Each wooden leg of a tripod lamp needs a fitting that hangs it on the hub. We need 60,000 a year, at low cost.

Datum is the hinge axis, an M5 screw across the leg. The hub's arm is 44.8 mm wide at its lower rim and narrows slightly upward. It reaches 7 mm outboard of the axis, 6 mm above and 8 mm below.

The leg is ash, 45 mm wide, with 1.5 mm edge radii. It begins 12 mm below the axis, its outer face 7 mm outboard and its inner face 24 mm inboard. It is solid down to 84 mm, where a channel starts in the inner face. A sliding lock on the outer face comes up to 113 mm.

The leg must turn on the hub, from plumb to past horizontal, and be held by friction when the screw is tight. It carries 100 N along its length. Both this part and the leg are coated.

A U of 1.2 mm steel does the whole job: it wraps the outer face and sides of the leg, and its two sides run on upward as ears round the hub. DC01 sheet bends cleanly, and at 60,000 a year a progressive die makes it cheaply. It is then powder coated.

The inside is 45.2 mm wide, leaving room for the coats on the leg and 0.4 mm at the bare hub's rim. The thin ears flex, so the hinge screw can draw them onto it.

Each ear has a 5.3 mm hole and a round end of 6.2 mm radius. It stops 6.2 mm outboard, where the 0.8 mm bend begins, so the ear is flat throughout. At 50 N an ear, bearing is about 8 MPa.

The band is 38 mm high and stays on solid wood. Two countersunk 3 mm wood screws a side carry 25 N each. They sit 7 mm from the band's ends, close to the end grain, so they need pilot holes.

The model, in CadQuery:

```python
"""Leg cap."""

import math
import cadquery as cq

HINGE_HOLE = 5.3
LEG_W = 45
LEG_D = 31
LEG_FACE = 7  # hinge to the outer face
LEG_TOP = 12
SCREW_HEAD = 6
SCREW_HOLE = 4.4
SHEET, BEND_R = 1.2, 0.8
BAND_W = LEG_W + 0.2  # inside the cap, with room for powder and lacquer
CAP_H, CAP_SCREW_IN, CAP_SCREW_END = 38, 6.5, 7
EAR_FOOT, EAR_UP = 14, 1  # where the ear's slope meets the cap, inward of the hinge; its round end's centre above the hinge
LEG_BACK = LEG_FACE - LEG_D
SIDE = BAND_W / 2 + SHEET  # outside of the cap, from the middle
EAR_R, EAR_H = LEG_FACE - BEND_R, LEG_TOP + EAR_UP
EAR_SLOPE = math.atan(EAR_H / EAR_FOOT) + math.asin(EAR_R / math.hypot(EAR_H, EAR_FOOT))
EAR_PEAK = (EAR_FOOT + EAR_R) * math.tan(EAR_SLOPE) - LEG_TOP  # before it is rounded
CAP_SCREWS = [(LEG_BACK + CAP_SCREW_IN, -LEG_TOP - s) for s in (CAP_SCREW_END, CAP_H - CAP_SCREW_END)]


def u_band(top, height, screws):
    """A band round the outer face and the sides of an upper leg."""
    base = cq.Workplane("XY", origin=(LEG_BACK, 0, top - height))
    outside = (
        base.box(LEG_D + SHEET, 2 * SIDE, height, centered=(False, True, False))
        .edges("|Z and >X")
        .fillet(BEND_R + SHEET)
    )
    inside = (
        base.box(LEG_D, BAND_W, height, centered=(False, True, False))
        .edges("|Z and >X")
        .fillet(BEND_R)
    )
    return (
        outside.cut(inside)
        .copyWorkplane(cq.Workplane("XZ", origin=(0, -SIDE, 0)))
        .pushPoints(screws)
        .cskHole(SCREW_HOLE, SCREW_HEAD, 90, depth=SHEET)
        .copyWorkplane(cq.Workplane("ZX", origin=(0, SIDE, 0)))
        .pushPoints([(z, x) for x, z in screws])
        .cskHole(SCREW_HOLE, SCREW_HEAD, 90, depth=SHEET)
    )


ear = (
    cq.Workplane("XZ", origin=(0, -BAND_W / 2, 0))
    .polyline([(-EAR_FOOT, -LEG_TOP), (EAR_R, -LEG_TOP), (EAR_R, EAR_PEAK)])
    .close()
    .extrude(SHEET)
    .edges("|Y")
    .edges(">Z")
    .fillet(EAR_R)
    .copyWorkplane(cq.Workplane("XZ", origin=(0, -SIDE, 0)))
    .hole(HINGE_HOLE)
)

cap = u_band(-LEG_TOP, CAP_H, CAP_SCREWS).union(ear).union(ear.mirror("XZ"))

result = cap
```
